Where a robot's cable bundle enters the base and the forearm, a split clamp must take its pull and twist, up to 150 N. Please design the fixed half; 600 a year.

Datum: the bundle's axis is z, the clamp's parting plane is x = 0, and this half lies on the +x side.

- The bundle is 20 across, in a rubber insert with a 2 mm wall. Flanges 27 across and 1.5 thick lie above and below a grip length of 8. The wall is to be squeezed by a quarter.
- The loose half pulls up with two M3 screws along x, at y = ±17, at the middle of the grip.
- The mounting screws are M3 from above, at x = 18, y = ±19, and reach 9 to 10 mm into this part. In the base, its top lies flat against the roof.

Room: x to 30, y to ±29. Indoors.

The top has to lie flat on the base's roof, yet the insert has a flange there. So the block is 10 mm thick: 8 mm of grip, and above it a recess 28 mm across and 2 mm deep that swallows the 1.5 mm flange.

The half-round seat is 23 mm in diameter. The free insert measures 24, so each wall loses 0.5 of its 2 mm, the quarter asked for.

I mill it from 6061-T6 plate, 23 x 48 mm, with 3 mm radii on the two outer corners. The same piece serves both ends of the bundle, and aluminium takes the threads directly. The mounting holes are tapped right through, so the M3 screws use up to 10 mm of thread.

The loose half's threads go 8 mm in from the parting face. Their drilled ends stop well short of the mounting holes at x = 18, and they pass 4 mm outside the seat.

The model, in OpenSCAD:

```openscad
// Harness anchor. The clamp's fixed half; the recess in its top takes the insert's upper flange.

$fn = 96;

PITCH = [[3, 0.5], [4, 0.7], [5, 0.8], [8, 1.25]];
TAP_DRILL = [[3, 2.5], [4, 3.3], [5, 4.2], [8, 6.8]];
BUNDLE_D = 20;  // the eleven leads, packed tight
INSERT_WALL = 2;
INSERT_SQUEEZE = 0.5;
ANCHOR_L = 23;
ANCHOR_W = 48;
ANCHOR_H = 10;
ANCHOR_R = 3;
ANCHOR_RECESS = 2;
ANCHOR_THREAD = 8;
ANCHOR_SCREWS = [for (j = [-1, 1]) [18, j * 19]];
YOKE_D = 28;
YOKE_SCREW_Y = 17;
ANCHOR_SEAT_D = BUNDLE_D + 2 * (INSERT_WALL - INSERT_SQUEEZE);
YOKE_H = ANCHOR_H - ANCHOR_RECESS;
eps = 0.01;

// A hole that goes down from the origin.
module bore(d, depth) {
    translate([0, 0, -depth])
        cylinder(d = d, h = depth + eps);
}

// A blind hole that ends in the drill's point.
module drilled(d, depth) {
    rotate_extrude()
        polygon([[0, eps], [d / 2, eps], [d / 2, -depth], [0, -depth - 0.3 * d]]);
}

// A blind thread, drilled two pitches deeper.
module tapped(size, depth) {
    drilled(lookup(size, TAP_DRILL), depth + 2 * lookup(size, PITCH));
    bore(size, depth);
}

module anchor_outline() {
    hull() {
        translate([0, -ANCHOR_W / 2])
            square([ANCHOR_L - ANCHOR_R, ANCHOR_W]);
        for (j = [-1, 1])
            translate([ANCHOR_L - ANCHOR_R, j * (ANCHOR_W / 2 - ANCHOR_R)])
                circle(ANCHOR_R);
    }
}

difference() {
    linear_extrude(ANCHOR_H)
        anchor_outline();
    translate([0, 0, ANCHOR_H]) {
        bore(ANCHOR_SEAT_D, ANCHOR_H + eps);
        bore(YOKE_D, ANCHOR_RECESS);
        for (p = ANCHOR_SCREWS)
            translate(p)
                bore(3, ANCHOR_H + eps);
    }
    for (j = [-1, 1])
        translate([0, j * YOKE_SCREW_Y, YOKE_H / 2])
            rotate([0, -90, 0])
                tapped(3, ANCHOR_THREAD);
}
```
